- The handle that latches a tank lid and also lifts it, worked with one hand from the front.
- Datum: the top of a 17 mm stem, on the spindle's axis. The lid's top is 28 mm below.
- The spindle, 13.94 mm in diameter, rises 9 mm above the datum. A 5 x 24 mm pin is pressed through it 5 mm up, across the handle's length.
- Latched, the handle points right. Unlatched, it points forward, where the worktop ends 125 mm from the axis.
- The hand pushes with up to 56 N at 100 mm from the axis, sideways to latch or upward to lift the lid.
- The latch's pull, up to 1,950 N, comes through the pin and presses the handle onto the stem.
- It is wiped with ethanol. 400 a year.

A hand wants a rounded shape, which takes long to mill. At 400 a year a sand casting needs only a pattern. Every section narrows above and below a parting 8 mm up, so the pattern draws out of the sand. 304 is polished and needs no coat that ethanol or rubbing could spoil.

The lever reaches 117 mm from the axis. That puts the hand at 100 mm and keeps the tip 8 mm behind the worktop's edge. Halfway along, the underside is 5.5 mm up, which leaves 33 mm above the lid for fingers.

There the section is 23 x 10.5 mm. Lifting the lid bends it with about 56 x 50 / 250 = 11 MPa, so comfort sets its size, not strength.

The hub takes the spindle in a blind bore, so its top stays closed. The pin bears on 10 mm of hub, 1,950 / (10 x 5) = 39 MPa. Its hole is blind too and opens to the rear when latched, out of the user's sight.

The boss under the hub is 28 mm across at the stem and 30 mm at its top. One of 19 mm would seat on the stem as well, but would leave only about 0.3 mm of metal between the blind end of that hole and the hub's rounded underside. A sand casting varies by more than that, so the drill could break through. The wide boss puts 2.5 mm of metal under the hole's end and backs the pin along its full 10 mm.

The part in FreeCAD (millimetres):

```python
"""Lever."""

import FreeCAD as App
import Part
from FreeCAD import Vector

SPINDLE_D = 14
STEM_D = 17
SPIGOT_H = 9
LEVER = [(-18, 5, 11, 5), (-14, 11.5, 13.5, 2.5), (-7, 16, 15, 1), (3, 17, 15.5, 0.6), (20, 14, 16, 3), (50, 11.5, 16, 5.5), (85, 10.5, 15, 4.5), (108, 10.5, 13.8, 2.8), (117, 9.5, 13, 2.5)]
LEVER_MID, LEVER_PIN_Z, PIN_D = 8, 5, 5
PY = Vector(0, 1, 0)
NZ = Vector(0, 0, -1)


def hole(d, place, depth):
    point, way = place
    return Part.makeCylinder(d / 2, depth, point, -way)


def drilled(d, place, depth):
    """Blind holes that end in the drill's point."""
    point, way = place
    tip = Part.makeCone(d / 2, 0, 0.3 * d, point - way * depth, -way)
    return hole(d, place, depth).fuse(tip)


def lever_casting():
    sections = []
    for x, half, top, bottom in LEVER:
        edges = []
        for z in (top, bottom):
            crown = LEVER_MID + (z - LEVER_MID) * 8 / 7
            curve = Part.BezierCurve()
            curve.setPoles([
                Vector(x, -half, LEVER_MID),
                Vector(x, -0.97 * half, crown),
                Vector(x, 0.97 * half, crown),
                Vector(x, half, LEVER_MID),
            ])
            curve.setWeight(2, 7 / 3)
            curve.setWeight(3, 7 / 3)
            edges.append(curve.toShape())
        sections.append(Part.Wire(edges))
    # solid, not ruled, not closed, degree up to 8
    body = Part.makeLoft(sections, True, False, False, 8)
    # wide enough to back the whole pin and the blind end of its hole
    boss = Part.makeCone(STEM_D / 2 + 5.5, STEM_D / 2 + 6.5, 5)
    return body.fuse(boss).removeSplitter()


LEVER_BORE, LEVER_HOLE, LEVER_HOLE_L = (Vector(0, 0, 0), NZ), (Vector(0, 20, LEVER_PIN_Z), PY), 32

lever = lever_casting()
lever = lever.cut(drilled(SPINDLE_D - 0.5, LEVER_BORE, SPIGOT_H + 0.5))
lever = lever.cut(hole(SPINDLE_D, LEVER_BORE, SPIGOT_H + 0.5))
lever = lever.cut(drilled(PIN_D, LEVER_HOLE, LEVER_HOLE_L))

result = lever.removeSplitter()
Part.show(result)
```
